One conductor takes a thyristor's load current out through its lid to a bolted cable. Heights count from the strap it is soldered to.

- Strap: flat area 6 by 12 mm, centred under the lead.
- Lid tube: 3.7 mm bore, from 1.5 to 14.8 mm up. The lid is lowered over the lead after soldering; later the lead is sealed to the tube's upper end.
- Cable: M5 bolt with a 10 mm washer, hole 5.3 to 5.6 mm. The bolt points towards a trigger terminal whose top is 15.5 mm up; the washer must clear it by 1 mm.
- Overall height at most 30 mm.
- 126 A rms (80 A mean, in half sine waves), without crimps or joints on the way.
- 40 N cable pull in any direction.
- 50,000 a year.

No joint on the way means one piece of copper from strap to bolt, but a bolting face cannot pass a 3.7 mm bore. So the lead goes in as round wire, and its end is flattened and punched once the lid is on.

Soft OFHC wire of 3.6 mm leaves 0.05 mm a side for solder and gives 10.2 mm², or 12.4 A/mm². A headed foot, 6 by 0.6 mm, fills the strap's flat length and stays below the tube.

The lug starts 0.3 mm above the tube. It is 1.2 mm thick and 8.8 mm wide, with a 5.4 mm hole 21.8 mm up, so the washer clears the trigger terminal by 1.3 mm. At the lug's root 7.7 mm² remains.

A 40 N side pull gives about 130 MPa at that root, hardened by the flattening, and 61 MPa in the softer round neck. Both need a pull test.

The part in CadQuery (millimetres):

```python
"""Cathode lead."""

import math

import cadquery as cq

STUD_L = 18
HEX_H = 5
COLLAR_H = 2
POCKET_H = 1.8
RING_T = 0.8
RIDGE_H = 0.3
CAP_H = 15.9
ANODE_DISC_T = 1.4
CHIP_T = 0.4
CATHODE_DISC_T = 1.1
CATHODE_H = 18.8
LUG_W, LUG_TIP_W, LUG_T, LUG_L, LUG_BELLY, LUG_RAMP = 8.8, 7.6, 1.2, 11.4, 5.5, 1.7  # the flat seats an ISO 7089 M5 washer
LUG_HOLE, LUG_HOLE_DOWN = 5.4, 4.7  # once plated, 5.3 +0.3: no less than the ISO 273 fine clearance for M5
LEAD_D = 3.6
LEAD_FOOT_D, LEAD_FOOT_H = 6, 0.6
STRAP_T = 1
STRAP_R = 0.8
STRAP_RISE = STRAP_T + 2 * STRAP_R
Z_RING = STUD_L + HEX_H
Z_CAP = Z_RING + RING_T + RIDGE_H
Z_TOP = Z_CAP + CAP_H
Z_COLLAR = Z_RING + COLLAR_H
Z_POCKET = Z_COLLAR - POCKET_H
Z_CHIP = Z_POCKET + ANODE_DISC_T
Z_CHIP_TOP = Z_CHIP + CHIP_T
Z_STRAP = Z_CHIP_TOP + CATHODE_DISC_T
Z_LEAD = Z_STRAP + 2 * STRAP_RISE + STRAP_T
Z_EYE = Z_TOP + CATHODE_H - LUG_HOLE_DOWN
LUG = (LUG_L, LUG_BELLY, LUG_W, LUG_TIP_W, LUG_T, LUG_RAMP)


def arc_middle(start, end):
    """The middle of an arc that is upright at its start."""
    dx, dy = start[0] - end[0], end[1] - start[1]
    r = (dx**2 + dy**2) / (2 * dx)
    half = math.atan(dx / dy)
    return (start[0] - r * (1 - math.cos(half)), start[1] + r * math.sin(half))


def flattened(d, bottom, top, end):
    """A round stem whose end is squeezed flat across X."""
    length, belly, width, tip, thick, ramp = end
    neck = top - length

    widest = (width / 2, top - belly)
    shoulder = (d / 2, neck)
    corner = (tip / 2, top)
    stem = (
        cq.Workplane("XZ")
        .moveTo(0, bottom)
        .lineTo(d / 2, bottom)
        .lineTo(*shoulder)
        .threePointArc(arc_middle(widest, shoulder), widest)
        .threePointArc(arc_middle(widest, corner), corner)
        .lineTo(0, top)
        .close()
        .revolve(360, (0, 0, 0), (0, 1, 0))
    )

    flat = (thick / 2, neck + ramp)
    run_in = (d / 2 + 0.1, neck)
    beside = (
        cq.Workplane("XZ")
        .moveTo(*flat)
        .threePointArc(arc_middle(flat, run_in), run_in)
        .lineTo(width, neck)
        .lineTo(width, top)
        .lineTo(thick / 2, top)
        .close()
        .extrude(width, both=True)
    )
    return stem.cut(beside).cut(beside.mirror("YZ"))


# Solid copper from its headed foot to the bolting faces; the end is flattened and punched once the cap is on
lead = (
    flattened(LEAD_D, 0, Z_TOP + CATHODE_H - Z_LEAD, LUG)
    .union(cq.Workplane("XY").circle(LEAD_FOOT_D / 2).extrude(LEAD_FOOT_H))
    .cut(
        cq.Workplane("YZ", origin=(0, 0, Z_EYE - Z_LEAD))
        .circle(LUG_HOLE / 2)
        .extrude(LUG_T, both=True)
    )
)

result = lead
```
